- Job: body and fixed handle of a one-hand blind rivet tool. It ties the nose to the lever's pivot.
- Datum: nose axis at the frame's underside; x runs toward the handle, z up.
- Nose tube: 15.2 mm spigot, with an 18.5 mm shoulder against the underside.
- Pivot pin: 7 mm, at x 13, z 24; it fits 26 mm over the frame.
- Lever: 20.4 mm wide between the sides. Its stops land at x 46 to 54, up to 8.3 mm either side of centre.
- Cross pin: 10 mm head, fitted from the side. It swings 13 mm in front of the pivot, from 18° above to 16° below level.
- Three stored nosepieces: M6 x 0.75, 10 mm hexagons.
- A soft sleeve covers the handle from about x 130 to beyond x 230.
- Loads: 5 kN up at the nose, 360 N at x 213; 6.5 kN pull at worst.
- Damp sites; 100,000 a year.

The nose and pivot loads act 13 mm apart, so the frame is a deep channel there and a shallow one in the hand. It is pressed from 2.28 mm S355 in a cold-forming grade, which forms and welds well, and is powder coated.

The cheeks stand 39 mm high round the pivot. The front is drawn shut with a 12 mm wall and 7 mm corners, and ties them together. An 11 mm curved window in each cheek clears the cross pin's 10 mm head and lets it in from the side.

Toward the handle the channel narrows from 26 to about 20 mm for the hand. At x 100, 360 N × 113 mm over a section modulus of about 270 mm³ gives 150 MPa. Barbs 0.5 mm high on its rims hold the sleeve.

Sheet alone gives the stored nosepieces little thread, so 1.9 mm collars raise it to 4.2 mm. They stand 26.5 mm apart, clear of the lever's stops. One cheek has a shallow label panel.

The part in FreeCAD (millimetres):

```python
"""Frame."""

import math

import FreeCAD as App
import Part
from FreeCAD import Vector

PIVOT_X, PIVOT_Z, ARM = 13, 24, 13  # arm: pivot to cross pin
PIVOT_D = 7
PIN_PLAY = 0.2
FRAME_T, FRAME_W, FRAME_BEND = 2.28, 26, 2  # thickness, width and inside radius
FRAME_END = 230
FRONT_X, FRONT_R = -15.5, 7  # the front is drawn shut round both corners and ties the cheeks together; their radius in plan
FRONT_H, FRONT_GAP, FRONT_GAP_R = 12, 19, 9  # height of the front wall, and the opening above it
FRAME_BACK = [(-30, 0, 0), (100, 0, 500), (240, 1.6, 0)]
FRAME_PLAN = [(FRONT_X, FRAME_W / 2, FRONT_R), (86, FRAME_W / 2, 60), (126, 10, 60), (240, 8.8, 0)]
FRAME_RIM = [(120, 14.9, 50), (FRAME_END, 13.7, 0)]
FRAME_SIDE = [(FRAME_END, -1, 0), (-16, -1, 0), (-16, 21, 45), (-5.5, 39, 5), (54, 39, 8), (64, 26, 14), (83, 17.3, 50), *FRAME_RIM]
WINDOW_W, WINDOW_ARC = 11, 21  # the arc runs so many degrees above and below the pivot
PANEL_X, PANEL_Z, PANEL_L, PANEL_H, PANEL_DEPTH = 40, 22, 32, 13, 0.3  # label panel, embossed in the flat blank
SPARE_X, SPARE_PITCH = 33.5, 26.5  # stored nosepieces
COLLAR_H = 1.9  # drawn round each tapped hole
SPIGOT_D = 15.2
SPIGOT_PLAY = 0.2
THREAD = 6
BARB_X, BARB_L, BARB_H = 214, 5, 0.5  # on both rims of the handle, to keep the sleeve on


def along(line, x):
    """The second coordinate of an outline or a plan at x, on one of its straights."""
    (x0, v0, _), (x1, v1, _) = next(pair for pair in zip(line, line[1:]) if pair[0][0] <= x < pair[1][0])
    return v0 + (v1 - v0) * (x - x0) / (x1 - x0)


def barbed(side, rim):
    """A side outline with a barb on the last straight of its rim."""
    k, foot = side.index(rim[-1]), along(rim, BARB_X)
    return [*side[:k], (BARB_X, foot, 0), (BARB_X, foot + BARB_H, 0), (BARB_X + BARB_L, along(rim, BARB_X + BARB_L), 0), *side[k:]]


SPARES = [(SPARE_X + k * SPARE_PITCH, 0) for k in range(3)]


def both_sides(plan):
    return [(x, side * y, r) for side in (-1, 1) for x, y, r in plan[::side]]


def outline(corners):
    """A flat face from corners (u, v, radius), the first of them sharp."""
    points = [Vector(u, v, 0) for u, v, _ in corners]
    radii = [r for _, _, r in corners]
    edges = []
    end = points[0]
    for before, corner, after, r in zip(points, points[1:], points[2:] + points[:1], radii[1:]):
        into, out = (corner - before).normalize(), (after - corner).normalize()
        half = into.getAngle(out) / 2
        setback = r * math.tan(half)
        start = corner - into * setback
        edges.append(Part.LineSegment(end, start).toShape())
        end = corner
        if r:
            end = corner + out * setback
            middle = corner + (out - into).normalize() * (r / math.cos(half) - r)
            edges.append(Part.Arc(start, middle, end).toShape())
    edges.append(Part.LineSegment(end, points[0]).toShape())
    return Part.Face(Part.Wire(edges))


def closed(line, z):
    """An open outline, closed along the level z."""
    return [*line, (line[-1][0], z, 0), (line[0][0], z, 0)]


def across(face):
    """A flat face stood up in the XZ plane and extruded to both sides."""
    solid = face.translated(Vector(0, 0, -FRAME_W)).extrude(Vector(0, 0, 2 * FRAME_W))
    return solid.rotated(Vector(0, 0, 0), Vector(1, 0, 0), 90)


def channel(inset=0):
    """The solid that the outer skin of the frame wraps, inset all round."""
    (front, half, front_r), *sides = FRAME_PLAN
    edge = [(front + inset, half - inset, front_r - inset), *((x, y - inset, r) for x, y, r in sides)]
    back = [(x, z + inset, r) for x, z, r in FRAME_BACK]
    plan = outline(both_sides(edge)).translated(Vector(0, 0, -80)).extrude(Vector(0, 0, 160))
    solid = across(outline(closed(back, 45))).common(plan)
    bends = [
        e
        for e in solid.Edges
        if e.CenterOfMass.z < 10 and abs(e.tangentAt((e.FirstParameter + e.LastParameter) / 2).x) > 0.9
    ]
    return solid.makeFillet(FRAME_BEND + FRAME_T - inset, bends)


def window():
    """The curved slot that clears the cross pin."""

    def at(radius, angle):
        return Vector(radius * math.cos(math.radians(angle)), radius * math.sin(math.radians(angle)), 0)

    inner, outer = ARM - WINDOW_W / 2, ARM + WINDOW_W / 2
    low, high = 180 + WINDOW_ARC, 180 - WINDOW_ARC
    centre, normal = Vector(0, 0, 0), Vector(0, 0, 1)
    wire = Part.Wire([
        Part.makeCircle(outer, centre, normal, high, low),
        Part.makeCircle(WINDOW_W / 2, at(ARM, low), normal, low, low + 180),
        Part.makeCircle(inner, centre, normal, high, low),
        Part.makeCircle(WINDOW_W / 2, at(ARM, high), normal, high - 180, high),
    ])
    return across(Part.Face(wire)).translated(Vector(PIVOT_X, 0, PIVOT_Z))


def panel(skin):
    """The label panel, sunk inwards from a skin of the cheek."""
    root = FRAME_T / 2  # straight part behind the skin, which carries the bevel
    block = Part.makeBox(
        PANEL_L,
        root + PANEL_DEPTH,
        PANEL_H,
        Vector(PANEL_X - PANEL_L / 2, -skin - root, PANEL_Z - PANEL_H / 2),
    )
    block = block.makeFillet(2, [e for e in block.Edges if abs(e.tangentAt(e.FirstParameter).y) > 0.9])
    floor = max(block.Faces, key=lambda f: f.CenterOfMass.y)
    return block.makeChamfer(PANEL_DEPTH, floor.Edges)


front_gap = Part.makeBox(1 - FRONT_X, FRONT_GAP, 45, Vector(FRONT_X - 1, -FRONT_GAP / 2, FRONT_H))
front_gap = front_gap.makeFillet(
    FRONT_GAP_R, [e for e in front_gap.Edges if abs(e.tangentAt(e.FirstParameter).x) > 0.9]
)
pivot_hole = Part.makeCylinder(
    (PIVOT_D + PIN_PLAY) / 2, 2 * FRAME_W, Vector(PIVOT_X, -FRAME_W, PIVOT_Z), Vector(0, 1, 0)
)
spigot_hole = Part.makeCylinder((SPIGOT_D + SPIGOT_PLAY) / 2, 2 * FRAME_W, Vector(0, 0, -FRAME_W))
collars = [Part.makeCylinder((THREAD + FRAME_T) / 2, COLLAR_H, Vector(x, y, FRAME_T)) for x, y in SPARES]
tapped_holes = [Part.makeCylinder(THREAD / 2, 2 * FRAME_W, Vector(x, y, -FRAME_W)) for x, y in SPARES]

frame = channel().cut(channel(FRAME_T))
frame = frame.common(across(outline(barbed(FRAME_SIDE, FRAME_RIM))))
frame = frame.cut(front_gap)
frame = frame.cut(panel(FRAME_W / 2))
frame = frame.fuse(panel(FRAME_W / 2 - FRAME_T))
frame = frame.cut([window(), pivot_hole, spigot_hole])
frame = frame.fuse(collars)
frame = frame.cut(tapped_holes)

result = frame.removeSplitter()
Part.show(result)
```
